Needed: the holder for a telescope's front lens, 200 a year. Zero is the front end of the tube it screws into; plus is toward the eye.

- Tube: M49.5 x 0.5 inside thread, 4.5 mm deep, then a 49 mm bore.
- Lens: 40 mm across, 38 mm to stay clear. It bears on 38 mm circles at +3.7 and +10.8.
- Clamp ring behind the lens: M42 x 0.5, 3 mm of thread; its head starts at +14.8.
- Sunshade: 52.6 mm bore, slides over this part. Its guide, bored 51.1 mm, must stop at 0. Drawn back, the shade's mouth is at -10.
- Push-on cap: its floor closes at -16.2 and its mouth reaches -2.5. Its felt grips a 48 mm diameter from -10.5 to -4.5 with about 8 N.
- With the cap off and the shade back, the holder must unscrew by hand.
- Salt spray; no stray reflections.

One turned piece in C360 brass does all of this. From the rear end I cut the lens bore, 40.1 mm, the ring thread, the tube thread and the shoulder in one chucking, so the lens sits true to the tube. The lens rests on a lip 1.2 mm thick with a 38 mm opening. The bore stops at +9.5, short of the lens's rear face, so the ring clamps glass and not brass.

At 0 a rim of 52.3 mm clears the shade's bore but overlaps the guide's 51.1 mm bore by 0.6 mm a side, and so stops it. Ahead of it runs the 48 mm seat for the cap's felt. The nose continues to -16.2, where its edge stops the cap, and stands 6.2 mm out of the shade. Its last 4.5 mm is a knurled grip, 47.4 mm across, kept below the seat so the felt passes over it.

The inside is blackened, the outside polished and lacquered.

CAD program (CadQuery, mm):

```python
"""Objective cell. Holds the doublet. Its nose stands out of the shade, with a grip, finely knurled but drawn plain, and a seat for the cap; its rim stops the shade."""

from math import copysign
import cadquery as cq

MOUNT_AT = 17
CAP_NECK_D = 51
SHADE_D = 54
PLAY = 0.1
WALL = 0.8
SLEEVE_WALL = 0.7
EDGE = 0.2
PITCH = 0.5
CELL_THREAD = 49.5
RING_THREAD = 42
THREAD_L = 4
RELIEF_L = 1
FELT_GAP = 0.8
OBJECTIVE_D = 40
APERTURE = 38
CELL_RIM_T, CELL_NOSE_BORE, CELL_GRIP_D, CELL_GRIP_L = 2, 46, 47.4, 4.5
CELL_FLOOR = 2.5
CELL_LIP = 3.7
CELL_SEAT = 9.5
CELL_L = 14.5
SHADE_BORE = SHADE_D - 2 * SLEEVE_WALL
CAP_BORE = CAP_NECK_D - 2 * SLEEVE_WALL
CAP_SEAT_D = CAP_BORE - 2 * FELT_GAP


def section(*corners):
    """Half section through (diameter, z) corners. A third number chamfers the corner."""
    points = []
    for i, (d, z, *size) in enumerate(corners):
        corner = cq.Vector(d / 2, z)
        if not size:
            points.append(corner)
            continue
        for near_d, near_z, *_ in (corners[i - 1], corners[(i + 1) % len(corners)]):
            along = (cq.Vector(near_d / 2, near_z) - corner).normalized()
            points.append(corner + along * size[0])
    return cq.Workplane("XZ").polyline(points).close()


def minor(d, pitch=PITCH):
    """The bore in which a thread is cut."""
    return d - pitch


def relief(d, pitch=PITCH):
    """The groove behind an outside thread, RELIEF_L wide."""
    return d - 1.6 * pitch


def male(d, shoulder, tip, pitch=PITCH):
    """Corners of a threaded spigot, from its shoulder through the relief to its chamfered tip."""
    end = shoulder + copysign(RELIEF_L, tip - shoulder)
    return [(relief(d, pitch), shoulder), (relief(d, pitch), end), (d, end), (d, tip, 0.7 * pitch)]


def female(d, mouth, end):
    """Corners of a threaded bore, from its mouth to the start of its run-out."""
    return [(d, mouth), (d, end), (minor(d), end)]


front, rim_d, tail_d = WALL - MOUNT_AT, SHADE_BORE - 3 * PLAY, RING_THREAD + 2 * WALL
cell = section(
    (CELL_NOSE_BORE, front, EDGE), (CELL_GRIP_D, front, EDGE), (CELL_GRIP_D, front + CELL_GRIP_L),
    (CAP_SEAT_D, front + CELL_GRIP_L + 1), (CAP_SEAT_D, -CELL_RIM_T), (rim_d, -CELL_RIM_T, 0.4), (rim_d, 0),
    *male(CELL_THREAD, 0, THREAD_L), (tail_d, THREAD_L), (tail_d, CELL_L),
    *female(RING_THREAD, CELL_L, CELL_SEAT + RELIEF_L), (minor(RING_THREAD), CELL_SEAT),
    (OBJECTIVE_D + PLAY, CELL_SEAT), (OBJECTIVE_D + PLAY, CELL_LIP), (APERTURE, CELL_LIP), (APERTURE, CELL_FLOOR, 0.6),
    (CELL_NOSE_BORE, CELL_FLOOR),
).revolve(360, (0, 0, 0), (0, 1, 0))

result = cell
```
